- Closes the neck of a disposable sample tube and seals it unaided; the budget has no room for a second piece.
- Datum: the tube's rim, which is 28.7 to 29.7 mm across and stops the cap.
- Neck thread: right hand, round, two starts, 3 mm pitch, from 1.5 to 10.5 mm below the rim; 31.5 mm over the crests, 29.7 mm at the roots.
- Bore: smooth, 27.61 mm at 3.9 mm below the rim. Its top 2 mm flares to 28.7 mm.
- The tube's top mark, 14.1 mm below the rim, stays visible.
- Grippers take 34 to 35.5 mm across and up to 14 mm of height.
- Closed to 0.6 N·m, by machine or in gloves. At 20,000 × g each gram presses on the rim with 196 N.
- Touches the sample; -80 °C to steam at 121 °C, steamed half a turn open so that the bead is free and the tube vents.
- Yearly need: 10 million, from an injection moulder without hot runners.

With no second piece allowed, the seal has to be moulded in. A ring 4.5 mm deep hangs from the ceiling, with a round bead 27.91 mm across at its nose. That is 0.3 mm over the bore, so 0.1 mm remains if both diameters are 0.1 mm loose.

Medical PP stands the steam, where polyethylene would soften. The ring thins from 0.8 to 0.5 mm, so it flexes both in the neck and when the bead is stripped from the mould, at 1.1% strain. Its root is thinner than the 1.2 mm top, against sink marks.

The threaded bore widens from 31.65 mm at the ceiling to 31.83 mm, then flares by 0.5 mm a side to find the neck. A 0.6 mm radius carries the thread's pull into the top.

Outside, 60 recesses 0.4 mm deep give gloves a hold, and they keep the cap from turning while the mould's threaded core unscrews. A plain 1 mm band at the mouth takes the parting line. The gate is recessed 0.3 mm, with a low dome beneath to keep the thickness.

CAD program (CadQuery, mm):

```python
"""Cap, mouth down: z = 0 is its mouth, and the tube's rim stops it at z = 12.3.

The tube's own heights, such as RIM_Z and NECK_Z, count from the tube's tip.
"""

import math
import cadquery as cq

LENGTH = 116  # with the cap
RIM_D = 29.7
SHOULDER_D = 27.5
CONE_H = 15
WALL = 1.0
ROOT_R = 0.25  # small inside corners, at the ring's roots and behind its bead
DIMPLE_D = 3.2
PITCH = 3
STARTS = 2
CAP_BORE = 31.65
TURNS = 1.5  # from the seat until the cap is free
PILOT_H = 1.5  # plain neck above the thread
CAP_D, CAP_H, CAP_EDGE_R = 35, 13.5, 1.2
CAP_DRAFT = 0.5
BAND_H, BAND_R = 1, 0.3
CAP_TOP = 1.2
CAP_DIMPLE_H = 0.3  # recess that keeps the gate off the top
CEILING_R = 0.6  # the corner that carries the thread's pull to the rim
CAP_LEAD = 0.5  # flare of the skirt below its thread
SECTORS = 6
GROOVES, GROOVE_STEP, GROOVE_R, GROOVE_DEPTH, GROOVE_BLEND = 4, 4, 0.35, 0.4, 0.2
FLUTES, FLUTE_R, FLUTE_DEPTH, FLUTE_BLEND = 6, 1.2, 0.4, 0.35
PLUG_H, PLUG_ROOT, PLUG_TIP, PLUG_DRAFT = 4.5, 0.8, 0.5, 0.5
BEAD_W, BEAD_H = 1.2, 0.15
PLUG_PRESS = 0.3  # on the diameter; 0.1 is left with bead and bore both at their loose limits
LEAD = PITCH * STARTS
THREAD_L = TURNS * LEAD
RIM_Z = LENGTH - CAP_TOP
CAP_Z = LENGTH - CAP_H
THREAD_TOP = RIM_Z - PILOT_H
NECK_Z = THREAD_TOP - THREAD_L
CEILING = CAP_H - CAP_TOP
FLARE_H = NECK_Z - CAP_Z
NOSE_Z = CEILING - PLUG_H
SEAL_DEPTH = PLUG_H - BEAD_W / 2  # of the bead's crest below the rim
BARREL_SLOPE = (RIM_D - SHOULDER_D) / 2 / (RIM_Z - CONE_H)


def barrel_r(z):
    return SHOULDER_D / 2 + (z - CONE_H) * BARREL_SLOPE


def bore_r(z):
    return barrel_r(z) - WALL


def cap_bore_r(z):
    return CAP_BORE / 2 + (CEILING - z) * math.tan(math.radians(CAP_DRAFT))


def blend(sketch, r, z, radius):
    """Rounds the corner of a half section at (r, z)."""
    corner = cq.selectors.NearestToPointSelector((r, z, 0))
    return sketch.reset().vertices(corner).fillet(radius).reset()


def arc_r(width, depth):
    """Radius of a round recess of this width and depth."""
    return (width**2 / 4 + depth**2) / (2 * depth)


SEAL_D = 2 * bore_r(RIM_Z - SEAL_DEPTH) + PLUG_PRESS  # over the bead
NOSE_D = SEAL_D - 2 * BEAD_H

radius = CAP_D / 2
sector = 360 / SECTORS
flute_step = (sector - GROOVES * GROOVE_STEP) / FLUTES
grooves = [(i - (GROOVES - 1) / 2) * GROOVE_STEP for i in range(GROOVES)]
flutes = [sector / 2 + (i - (FLUTES - 1) / 2) * flute_step for i in range(FLUTES)]
root_r = NOSE_D / 2 + (PLUG_H - BEAD_W) * math.tan(math.radians(PLUG_DRAFT))
dimple_r = arc_r(DIMPLE_D, CAP_DIMPLE_H)
dimple_z = CAP_H - CAP_DIMPLE_H + dimple_r


def notch(angle, r, depth, edge_r, inset):
    """Points of the three arcs of a notch with rounded edges, its walls moved in by inset."""
    centre = radius - depth + r
    reach = radius - edge_r
    beta = math.acos((centre**2 + reach**2 - (r + edge_r) ** 2) / (2 * centre * reach))
    x, y = reach * math.cos(beta), reach * math.sin(beta)
    gamma = math.atan2(y, centre - x)
    edge = [
        (x + (edge_r - inset) * math.cos(t), y + (edge_r - inset) * math.sin(t))
        for t in (beta, (beta - gamma) / 2, -gamma)
    ]
    points = [(px, -py) for px, py in edge] + [(centre - r - inset, 0)] + edge[::-1]
    c, s = math.cos(math.radians(angle)), math.sin(math.radians(angle))
    return [(px * c - py * s, px * s + py * c) for px, py in points]


def grip(z):
    """Outline of the ribbed skirt at height z."""
    inset = (z - BAND_H) * math.tan(math.radians(CAP_DRAFT))
    notches = [
        notch(i * sector + a, r, depth, edge_r, inset)
        for i in range(SECTORS)
        for angles, r, depth, edge_r in (
            (grooves, GROOVE_R, GROOVE_DEPTH, GROOVE_BLEND),
            (flutes, FLUTE_R, FLUTE_DEPTH, FLUTE_BLEND),
        )
        for a in angles
    ]
    outline = cq.Workplane("XY", origin=(0, 0, z)).moveTo(*notches[0][0])
    for p, following in zip(notches, notches[1:] + notches[:1]):
        end = following[0]
        mx, my = p[6][0] + end[0], p[6][1] + end[1]
        scale = (radius - inset) / math.hypot(mx, my)
        outline = (
            outline.threePointArc(p[1], p[2])
            .threePointArc(p[3], p[4])
            .threePointArc(p[5], p[6])
            .threePointArc((mx * scale, my * scale), end)
        )
    return outline.close().val()


# Ribbed skirt, drafted from the band to the top
cap = cq.Workplane(obj=cq.Solid.makeLoft([grip(BAND_H), grip(CAP_H)], True))

# Rounded top edge
outline = cq.Workplane("XY").circle(radius).extrude(CAP_H).faces(">Z").edges().fillet(CAP_EDGE_R)
cap = cap.intersect(outline)

# Plain band at the mouth
band = cq.Workplane("XY").circle(radius).extrude(BAND_H).faces("<Z").edges().fillet(BAND_R)
cap = cap.union(band)

# Threaded bore with a flared mouth; the plug ring and its bead stay standing in it
nose, waist = (NOSE_D / 2, NOSE_Z), (NOSE_D / 2, NOSE_Z + BEAD_W)
plug_roots = [(root_r - PLUG_ROOT, CEILING), (root_r, CEILING)]
# A low dome keeps the top's full thickness under the gate
dome_r = dimple_r + CAP_TOP
dome_angle = math.acos((dimple_z - CEILING) / dome_r)
profile = (
    cq.Workplane("XY")
    .moveTo(0, 0)
    .lineTo(cap_bore_r(FLARE_H) + CAP_LEAD, 0)
    .lineTo(cap_bore_r(FLARE_H), FLARE_H)
    .lineTo(cap_bore_r(CEILING), CEILING)
    .lineTo(*plug_roots[1])
    .lineTo(*waist)
    .threePointArc((SEAL_D / 2, CEILING - SEAL_DEPTH), nose)
    .lineTo(NOSE_D / 2 - PLUG_TIP, NOSE_Z)
    .lineTo(*plug_roots[0])
    .lineTo(dome_r * math.sin(dome_angle), CEILING)
    .threePointArc(
        (dome_r * math.sin(dome_angle / 2), dimple_z - dome_r * math.cos(dome_angle / 2)),
        (0, dimple_z - dome_r),
    )
    .close()
)
inside = cq.Sketch().face(profile.val())
inside = blend(inside, cap_bore_r(CEILING), CEILING, CEILING_R)
for corner in (*plug_roots, waist):
    inside = blend(inside, *corner, ROOT_R)
cap = cap.cut(cq.Workplane("XZ").placeSketch(inside).revolve(360, (0, 0, 0), (0, 1, 0)))

# Gate recess
cap = cap.cut(cq.Workplane("XY").sphere(dimple_r).translate((0, 0, dimple_z)))

result = cap
```
